- First reduction in the wheel drive of a small toy robot: it takes the motor's speed down 3 to 1 and drives the next wheel, which reduces 4 to 1.
- Runs on a fixed steel pin, 2 across.
- Datum: the lower of two bosses on that pin, at z 0; the upper one is at z 6.2.
- Motor pinion: 10 teeth, module 0.5, 20°, profile shift +0.3; 10.1 away, z 0 to 3.7.
- Next wheel: 40 teeth, same module, shift -0.3; 12.6 away, z 3.2 to 5.7.
- 2,370 rpm; at most 2.1 mN m, where a clutch further on slips.
- Must run quietly with a little grease. 200,000 a year.

3 to 1 from a 10-tooth pinion needs 30 teeth, and 4 to 1 into a 40-tooth wheel needs 10, so this is a double gear. Acetal slides well on steel, and moulding makes both sets of teeth in one shot.

The 30-tooth wheel is 2.5 wide. The 10-tooth pinion above it is 3.3 long and covers the next wheel's full width. The whole gear is 5.8 long, which leaves 0.4 between the bosses.

Ten teeth would be undercut, so the pinion is shifted by +0.3, which lessens it. The large wheel is shifted by -0.3 to suit the motor's pinion. Its tips are a little long, at 1.15 modules, to keep the teeth in contact if the centres come out wide.

The bore is 2.15, which leaves 0.95 of wall under the small teeth. 2.1 mN m at 2.5 radius is 0.84 N, or about 3 MPa at a tooth's root.

The part in build123d (millimetres):

```python
"""First gear. It is drawn from z -5.8 to 0; the brief's datum, the lower boss, is at z -6 here."""

from math import acos, cos, degrees, radians, sin, tan
from build123d import *

DRAFT = 1
MODULE = 0.5
PINION_TEETH = 10
FIRST_TEETH = 30
SHIFT = 0.3
PINION_TIP, WHEEL_TIP = 0.9, 1.15  # addenda in modules: the contact ratio stays over 1 with the centres 0.15 too far apart
GEAR_W = 2.5
STAGE_Z = -5.8
STAGE_STEP = 3
SHAFT_D = 2
RUN_PLAY = 0.15


def polar(r, angle, about=(0, 0)):
    return about[0] + r * cos(radians(angle)), about[1] + r * sin(radians(angle))


def outline(points, r=0):
    with BuildSketch() as sketch:
        with BuildLine():
            Polyline(*points, close=True)
        make_face()
        if r:
            fillet(sketch.vertices(), r)
    return sketch.face()


def drafted(face, z0, z1, edge=0, draft=DRAFT):
    """The face at z0, raised or sunk to z1. It narrows by the draft on the way, and its far edge may be rounded."""
    face = face if face.normal_at().Z > 0 else -face
    solid = Solid.extrude_taper(face, (0, 0, abs(z1 - z0)), draft) if draft else Solid.extrude(face, (0, 0, abs(z1 - z0)))
    if edge > 0.2:
        solid = solid.fillet(edge, max(solid.faces(), key=lambda f: abs(f.center().Z)).edges())
    return Pos(0, 0, z0) * (solid if (z1 > z0) == (solid.center().Z > 0) else solid.mirror(Plane.XY))


def turned(points, at=(0, 0)):
    """A half section of (radius, z), revolved about z."""
    with BuildPart() as body:
        with BuildSketch(Plane.XZ):
            add(outline(points))
        revolve(axis=Axis.Z)
    return Pos(*at) * body.solid()


RUN_D = SHAFT_D + RUN_PLAY
FIRST_Z, SECOND_Z, THIRD_Z = (STAGE_Z + k * STAGE_STEP for k in range(3))


def teeth(count, shift, addendum, z0, z1):
    """A spur gear with 20 degree involute teeth."""
    pitch, pressure = MODULE * count / 2, radians(20)
    base, root = pitch * cos(pressure), pitch + MODULE * (shift - 1.25)
    tip = pitch + MODULE * (shift + addendum)
    start = max(base, root)

    def half(r):
        roll = acos(min(base / r, 1))
        return 90 / count + degrees((2 * shift * tan(pressure) - 0.04) / count + tan(pressure) - pressure - tan(roll) + roll)

    with BuildSketch() as sketch:
        with BuildLine():
            for k in range(count):
                a, following = 360 * k / count, 360 * (k + 1) / count
                for s in (-1, 1):
                    ThreePointArc(*(polar(r, a + s * half(r)) for r in (start, (start + tip) / 2, tip)))
                    if start > root:
                        Line(polar(root, a + s * half(start)), polar(start, a + s * half(start)))
                Line(polar(tip, a - half(tip)), polar(tip, a + half(tip)))
                Line(polar(root, a + half(start)), polar(root, following - half(start)))
        make_face()
    return drafted(sketch.face(), z0, z1, draft=0)


def shaft_bore(d, z0, z1, at=(0, 0)):
    return turned([(0, z0), (d / 2 + 0.15, z0), (d / 2, z0 + 0.3), (d / 2, z1 - 0.3), (d / 2 + 0.15, z1), (0, z1)], at)


count = FIRST_TEETH
z0 = FIRST_Z

z1 = z0 + STAGE_STEP + GEAR_W + 0.3
with BuildPart() as gear:
    add(teeth(count, -SHIFT, WHEEL_TIP, z0, z0 + GEAR_W))
    add(teeth(PINION_TEETH, SHIFT, PINION_TIP, z0 + GEAR_W, z1))
    add(shaft_bore(RUN_D, z0, z1), mode=Mode.SUBTRACT)

result = gear.part
```
